Where a robot's harness enters the lower arm it has to be tied down, so that the joint's motion bends it only on the free side. This bracket carries that tie.

Take the midpoint between two M5 threads as the datum; they are 14 mm apart along y, in a round milled seat 76 mm across. From x = 13 mm on, a deeper pocket for the joint's M10 screws cuts into the seat, and their heads stand 4 mm above it. The harness is a bundle 22 mm thick that runs along x. Its underside passes 22 mm above the seat, and the tie belongs at x = 46 mm. The foot must lie inside the seat, and the screws go in from above, before the harness is tied.

About 2 kg of harness pulls on the tie; with the arm's accelerations, allow 50 N in any direction. Indoors, 500 a year.

A step from the seat up to the harness is a strip with two bends, so I cut it by laser from 3 mm S355 and fold it on the brake. Powder coating protects it.

The foot has two 5.5 mm holes. The strip rises 16.5 mm beyond them and then leads away, so a key reaches the screws from above. The shelf's top is 22 mm over the seat and runs out to x = 72, well past the tie. Inside radii of 6 mm leave 4 mm flat between the bends.

Two slots, 12 by 3 mm and 22 mm apart, take a cable tie round the bundle at x = 46. The strip is 64 mm wide, and the foot stays within the seat: it lifts off at x = 9 mm, short of the pocket, and the shelf passes 15 mm over the screw heads. The worst pull is a slanting one: the bundle's middle lies 46 mm out from the screw holes and 31.5 mm above the middle of the foot's sheet, a lever of 56 mm. There, 50 N × 56 mm on the remaining 53 by 3 mm gives 35 MPa, a tenth of the steel's yield strength. The shelf's outer corners are well rounded.

The model, in OpenSCAD:

```openscad
// Hub bracket.

$fn = 96;

TIE_PITCH = 14;
CLEAR = 5.5;                // M5

// A strip of S355 that stands on two screws at x = 0.
BRACKET_T = 3;
TIE_H = 22;
HUB_TIE_X = 46;
heel = 8;
upright = 16.5;
tip = 72;
width = 64;
slot_l = 12;
slot_y = 11;
r = 2 * BRACKET_T;          // inside its bends
heel_r = 4;
tip_r = width / 5;

bend = r + BRACKET_T / 2;   // to the middle of the strip
low_bend = [upright - bend, BRACKET_T + r];
high_bend = [upright + bend, TIE_H - BRACKET_T - r];

eps = 0.01;

function arc(centre, radius, from, to, steps = $fn / 4) =
    [for (k = [0:steps])
        let (angle = from + (to - from) * k / steps)
        centre + radius * [cos(angle), sin(angle)]];

// The bent strip from the side, x along and z up.
module side() {
    polygon(concat(
        [[-heel, 0]],
        arc(low_bend, r + BRACKET_T, -90, 0),
        arc(high_bend, r, 180, 90),
        [[tip, TIE_H - BRACKET_T], [tip, TIE_H]],
        arc(high_bend, r + BRACKET_T, 90, 180),
        arc(low_bend, r, 0, -90),
        [[-heel, BRACKET_T]]
    ));
}

module slot(length, w) {
    hull()
        for (x = [-1, 1] * (length - w) / 2)
            translate([x, 0])
                circle(d = w);
}

// The strip from above, with its screw holes and tie slots.
module plan() {
    difference() {
        hull()
            for (s = [-1, 1]) {
                translate([-heel + heel_r, s * (width / 2 - heel_r)])
                    circle(heel_r);
                translate([tip - tip_r, s * (width / 2 - tip_r)])
                    circle(tip_r);
            }
        for (s = [-1, 1]) {
            translate([0, s * TIE_PITCH / 2])
                circle(d = CLEAR);
            translate([HUB_TIE_X, s * slot_y])
                slot(slot_l, BRACKET_T);
        }
    }
}

intersection() {
    rotate([90, 0, 0])
        linear_extrude(width + 2 * eps, center = true)
            side();
    translate([0, 0, -eps])
        linear_extrude(TIE_H + 2 * eps)
            plan();
}
```
